We need the lid of a swinging wheel gearbox. Datum: the arm's pivot at its inner face; (back, up), then outward, in mm.

The case's rim lies 13.8 out. Its outline is a taut band round circles at (0, 0) r 5.6, (55, 7) r 15.8, (39.1, 12.3) r 15.1 and (5, 20.5) r 13.6, with a 1.8 wall. Screws of 2.2 enter at (24, 24.5), (10, −1.2) and (46, −8.6).

Three 2 mm gear pins end 16.1 out, at (12.1, 12.1), (24.3, 6.4) and (39.1, 12.3); the last carries up to 64 N, shared with the case. A 4 mm pivot rod passes through. A spring hook must stay on a 3.2 mm peg at (2, 40), which ends at the rim.

A switch plunger at (52, 5.5) rides on the lid 15.5 out, and must be released once the arm has dropped about 23°. A fixed wall stands 18.1 out. Dust outside, grease inside. 300,000 a year.

The lid supports the outer ends of the gear pins, so it has to be stiff and well located. I mould it in PA6-GF30. The plate is 1.7 mm thick, and its outer face lies 15.5 out, where the plunger rides.

The pins run past that face, so each gets a boss with a blind hole 2.4 mm deep. The hole's lead-in and the pin's chamfer leave 1.6 mm of pin to bear. On the last pin, 64 N over 2 × 1.6 mm would be 20 MPa even if the case took nothing, which is still little for PA6-GF30. The pins locate the lid, with 0.07 mm of play all round in their 2.14 mm holes. Two 2.4 mm pegs back them up against the inside of the case's wall with 0.1 mm of play. One is by the motor; the other stands at 79° about the last pin, where the wall comes nearest to that pin. At 95° it would stand 0.57 mm off the wall and back up nothing. Both pegs meet only the upper wall, so downward and back the pins alone locate the lid until its screws clamp it.

The pivot boss reaches 17.8 out, which leaves 0.3 mm to the fixed wall. An ear covers the end of the spring's peg, so the hook can't slide off. At the upper edge a ramp 1.2 mm deep lets the plunger out as the arm drops, and pushes it back in as the arm rises.

CAD program (CadQuery, mm):

```python
"""Left arm cover."""

import math
import cadquery as cq

SMALL = dict(d=2.2, length=6.5, head=4.2, high=1.8, pilot=1.75, clear=2.7, boss=4.8)  # thread-forming screw 2.2 x 6.5
WHEEL_D = 70
WHEEL_WIDE = 18
TRACK = 220
AXLE_Y = 3
ARM_X = (TRACK + WHEEL_WIDE) / 2 + 1
PIVOT_Y = -52
PIVOT_Z = 28
MODULE = (97.3, 140, -64, 42)
MODULE_WALL = 1.9
CASE_DEEP = 13.8
CASE_LID = 1.7
ARM_MOTOR, ARM_AXLE = (5, 20.5), (AXLE_Y - PIVOT_Y, WHEEL_D / 2 - PIVOT_Z)
WHEEL_STAGES = [(0.5, 13, 31), (0.6, 12, 33), (0.6, 13, 40), (0.7, 12, 36)]  # module, pinion, wheel: 60.5 to 1
ARM_SCREWS = [(24, 24.5), (10, -1.2), (46, -8.6)]
ARM_HOOK = (2, 40)
DROP_RAMP = 74


def polar(r, degrees, about=(0, 0)):
    return about[0] + r * math.cos(math.radians(degrees)), about[1] + r * math.sin(math.radians(degrees))


def bearing_of(p, q):
    return math.degrees(math.atan2(q[1] - p[1], q[0] - p[0]))


def level(z):
    return cq.Workplane("XY", origin=(0, 0, z))


def band(z, *circles):
    """The outline at height z of a taut band round circles (x, y, r), given counter-clockwise."""
    pairs = list(zip(circles, circles[1:] + circles[:1]))
    ways = [bearing_of(a, b) - math.degrees(math.acos((a[2] - b[2]) / math.dist(a[:2], b[:2]))) for a, b in pairs]
    path = level(z).moveTo(*polar(circles[0][2], ways[-1], circles[0]))
    for (a, b), come, go in zip(pairs, ways[-1:] + ways, ways):
        path = path.threePointArc(polar(a[2], come + (go - come) % 360 / 2, a), polar(a[2], go, a))
        path = path.lineTo(*polar(b[2], go, b))
    return path.close()


def peg(x, y, d, a, b, draft):
    """A round peg from a, where it has its size, to b; it narrows by the draft."""
    high = abs(b - a)
    return cq.Solid.makeCone(
        d / 2, d / 2 - high * math.tan(math.radians(draft)), high, cq.Vector(x, y, a), cq.Vector(0, 0, b - a)
    )


def lead_in(x, y, d, mouth, way, by=0.3):
    """The 30 degree chamfer on a hole's mouth; way (1 or -1) points into the hole."""
    return peg(x, y, d + 2 * by, mouth, mouth + 2 * way * by, 30)


def centres(module, a, b):
    return module * (a + b) / 2


def between(p, a, q, b):
    """The point a from p and b from q, left of the way from p to q."""
    d = math.dist(p, q)
    return polar(a, bearing_of(p, q) + math.degrees(math.acos((a * a + d * d - b * b) / (2 * a * d))), p)


def wheel_train():
    """The five shafts of a wheel's gearbox, from the motor to the axle."""
    c = [centres(*stage) for stage in WHEEL_STAGES]
    first = polar(c[0], -50, ARM_MOTOR)
    second = polar(c[1], -25, first)
    return [ARM_MOTOR, first, second, between(second, c[2], ARM_AXLE, c[3]), ARM_AXLE]


def case_cover(plate, rim, screws, pins):
    """A gear case's cover: two pegs stand inside the case's wall, and blind holes fit over the outer ends of the pins and locate it."""
    cover = plate.union(level(CASE_DEEP).pushPoints(screws).circle(SMALL["boss"] / 2).extrude(CASE_LID))
    cover = cover.union(level(CASE_DEEP - 1.5).pushPoints(rim).circle(1.2).extrude(1.5))
    for x, y in pins:
        cover = cover.union(cq.Workplane(obj=peg(x, y, 4.6, CASE_DEEP + 1, CASE_DEEP + 3.4, 5)))
    cover = cover.cut(level(10).pushPoints(screws).circle(SMALL["clear"] / 2).extrude(10))
    cover = cover.cut(level(CASE_DEEP).pushPoints(pins).circle(2.14 / 2).extrude(2.4))
    for x, y in pins:
        cover = cover.cut(cq.Workplane(obj=lead_in(x, y, 2.14, CASE_DEEP, 1)))
    return cover


top, end = CASE_DEEP + CASE_LID, MODULE[1] - MODULE_WALL - 0.3 - ARM_X
motor, first, second, third, axle = wheel_train()

plan = band(CASE_DEEP, (0, 0, 5.6), (*axle, 15.8), (*third, 15.1), (*motor, 13.6)).extrude(CASE_LID)
ear = band(CASE_DEEP, (*ARM_HOOK, 3.5), (ARM_MOTOR[0] - 1, ARM_MOTOR[1] + 11, 3.5)).extrude(CASE_LID)

cover = case_cover(
    plan.union(ear),
    [polar(10.5, 130, ARM_MOTOR), polar(12, 79, third)],
    ARM_SCREWS,
    [first, second, third],
)
cover = cover.union(level(top).circle(4).extrude(end - top))
cover = cover.cut(level(10).circle(4.15 / 2).extrude(10))
cover = cover.cut(cq.Workplane(obj=lead_in(0, 0, 4.15, end, -1, 0.5)))

# lifts the drop switch's plunger
ramp = (
    level(top)
    .center(4, -2)
    .rect(12, 14)
    .extrude(-1.2, taper=59)
    .rotate((0, 0, 0), (0, 0, 1), DROP_RAMP)
    .translate((*polar(15.1, DROP_RAMP, third), 0))
)
cover = cover.cut(ramp)

result = cover
```
